Inside a toy robot's torso, this nut holds the axle on which an arm swings. Sizes are from the axle's axis and from the wall on which the nut bears.
- Axle: 16 mm thread, 4 mm pitch, 30° flanks, 1.5 mm deep. It reaches 17.8 mm past the wall.
- The wall leans 0.6°, its top toward the toy's middle.
- The nut goes in from below, up a slot 34.4 mm wide and 3.2 mm deep, behind lips that leave 27 mm between them. A stop lies 17.2 mm above the axis.
- It must stay up by itself. The torso's side has a window 8 mm wide, from 28.5 to 32 mm below the axis; that side's inner face is 9 mm outboard of the bearing wall.
- A child tightens with 1 N m, which pulls with 230 N.
- Loose, it may not fit in a cylinder 31.7 mm across.
- 200,000 a year.

The flange does three jobs. At 34 mm square and 3 mm thick it slides in the slot, can't turn there, and is too wide for the 31.7 mm cylinder. Its face leans 0.6° like the wall, so it bears flat.

The thread only holds, so one turn of 345° is enough. It sits in the middle of a 16 mm long bore that guides the screw. Two straight mould pins meet on that turn, and no unscrewing core is needed. 230 N puts about 5 MPa on its flank.

A tongue 8 mm wide and about 2 mm thick hangs from the flange, with a barb that reaches 1 mm into the window. It bends over some 15 mm, so the strain is 1.5 x 2 x 1 / 15² = 1.3%, easy for PP. The barb has a ramp on top for the way in and a square ledge below.

The part in build123d (millimetres):

```python
"""Shoulder nut. Its flange slides up a T-slot in the torso, which takes the driver's push, until the toe of its tongue latches.
The origin is where the axle's axis meets the bearing wall. +Z points out along the axle to the arm, and +Y is up in the toy"""

import math
from build123d import *

WALL = 2.2
DRAFT, BORE_DRAFT = 1, 0.6
LEAD_IN = 0.6
THREAD_D, PITCH, THREAD_DEPTH, FLANK, GROOVE_FLOOR = 16, 4, 1.5, 30, 1.3
THREAD_PLAY, END_PLAY = 0.7, 0.5  # on the diameter and along the axis
HOLE_D = THREAD_D + THREAD_PLAY
TURN_ARC, TURN_H = 345, 6.8  # holes that only hold a screw have one turn, which draws straight out of the mould
NUT_D = 21
NUT_T = 3
NUT_W = 34  # the flange is too large for the 31.7 small-parts cylinder of EN 71-1
SHOULDER_NUT_L = 16
LATCH_W, LATCH_T, LATCH_H, LATCH_CATCH = 8, 2, 2.8, 1  # the tongue and its barb, which latches in the torso's window
SHOULDER_LATCH_AT = 32
TORSO_Y = 61.5
TORSO_DRAFT = 1.3
SHOULDER_Z = 90
SHOULDER_NUT_Y = 49


def tan(degrees):
    return math.tan(math.radians(degrees))


def end_edges(part, axis, which=-1):
    """The outline of the last (or first) face along an axis."""
    return part.faces().sort_by(axis)[which].outer_wire().edges()


def turned(*profile):
    """A solid about Z through points (r, z), closed along the axis."""
    with BuildPart() as solid:
        with BuildSketch(Plane.YZ):
            Polygon((0, profile[0][1]), *profile, (0, profile[-1][1]), align=None)
        revolve(axis=Axis.Z)
    return solid.part


def tapered(d, z0, z1, draft=DRAFT):
    """A round boss or pin, d across at z0, that narrows toward z1."""
    return turned((d / 2, z0), (d / 2 - abs(z1 - z0) * tan(draft), z1))


def groove_width(r):
    return GROOVE_FLOOR + 2 * (r - THREAD_D / 2 + THREAD_DEPTH) * tan(FLANK)


def helix_turn(inner, outer, thinner, degrees):
    """The thread's groove between two radii, made thinner; its middle passes +X at z = 0."""
    with BuildPart() as turn:
        with BuildLine():
            Helix(PITCH, PITCH * degrees / 360, inner)
        with BuildSketch(Plane.XZ):
            a, b = (groove_width(inner) - thinner) / 2, (groove_width(outer) - thinner) / 2
            Polygon((inner, -a), (outer, -b), (outer, b), (inner, a), align=None)
        sweep(is_frenet=True)
    return Location((0, 0, -PITCH * degrees / 720), (0, 0, -degrees / 2)) * turn.part


def above_turn(length):
    """The part of a one-turn hole that lies above the middle of the turn's crest"""
    inner, outer, arc = HOLE_D / 4, HOLE_D / 2 + 0.9, TURN_ARC + 4
    with BuildPart() as ramp:
        with BuildLine():
            Helix(PITCH, PITCH * arc / 360, inner)
        with BuildSketch(Plane.XZ):
            with Locations((inner, 0)):
                Rectangle(outer - inner, TURN_H, align=(Align.MIN, Align.MIN))
        sweep(is_frenet=True)
    with BuildPart() as room:
        add(Location((0, 0, -PITCH * arc / 720), (0, 0, -arc / 2)) * ramp.part)
        add(tapered(2 * outer + 0.4, TURN_H / 2, length, 0))
    return room.part


def one_turn_hole(length):
    """A bore that guides a screw, with one turn of thread in its middle (z = 0), from which it widens both ways. The turn stops short of
    closing, so two straight pins form it. A child's 1 N m pulls with 230 N: 5 MPa on its flank, 2 MPa of shear at its root"""
    r, end, above = HOLE_D / 2, length / 2, above_turn(length)
    wide = r + (end + TURN_H / 2) * tan(BORE_DRAFT)
    with BuildPart() as upper:
        add(turned((wide + LEAD_IN + 0.2, end + 0.5), (wide, end + 0.3 - LEAD_IN), (r, -TURN_H / 2)))
        add(above, mode=Mode.INTERSECT)
    with BuildPart() as hole:
        add(turned((r, TURN_H / 2 + 0.5), (wide, -end - 0.5)))
        add(above, mode=Mode.SUBTRACT)
        add(upper.part)
        add(helix_turn(r - THREAD_DEPTH, r + 0.35, END_PLAY, TURN_ARC), mode=Mode.SUBTRACT)
    return hole.part


def flanged_nut(length, plate, hole):
    """A sleeve from z = 0 down, under its flange and latch, with its kind of threaded hole."""
    with BuildPart() as nut:
        add(plate)
        add(tapered(NUT_D, -1, -length, BORE_DRAFT))
        with Locations((0, 0, -length / 2)):
            add(hole(length), mode=Mode.SUBTRACT)
    return nut.part


def nut_flange(width, height):
    with BuildPart() as plate:
        with BuildSketch(Plane.XY.offset(0.5)):
            RectangleRounded(width, height, 1)
        extrude(amount=-NUT_T - 0.5, taper=DRAFT)
    return plate.part


def nut_face(lean):
    """The plane of a nut's face, which leans like the drafted wall that it bears on."""
    return Plane.XY.rotated((lean, 0, 0))


def barb(at, reach, width=LATCH_W - 1):
    """A latch's barb, at below the nut's axis: a square ledge underneath, and a ramp on top for the way in."""
    with BuildPart() as tooth:
        with BuildSketch(Plane.XY.offset(-1)):
            with Locations((0, LATCH_H / 2 - at)):
                Rectangle(width, LATCH_H)
        extrude(amount=reach + 1, taper=BORE_DRAFT)
        chamfer(end_edges(tooth, Axis.Z).sort_by(Axis.Y)[-1], LATCH_CATCH + 0.5)
    return tooth.part


wall = TORSO_Y - WALL - (SHOULDER_Z - SHOULDER_LATCH_AT) * tan(TORSO_DRAFT)
with BuildPart() as plate:
    add(nut_flange(NUT_W, NUT_W))
    with BuildSketch(Plane.XY.offset(0.5)):
        Rectangle(LATCH_W, SHOULDER_LATCH_AT + 0.5, align=(Align.CENTER, Align.MAX))
    extrude(amount=-LATCH_T - 0.3, taper=DRAFT)
    split(bisect_by=nut_face(-BORE_DRAFT), keep=Keep.BOTTOM)
    add(barb(SHOULDER_LATCH_AT, wall - SHOULDER_NUT_Y + LATCH_CATCH))
with BuildPart() as nut:
    add(flanged_nut(SHOULDER_NUT_L, plate.part, one_turn_hole))

result = nut.part
```
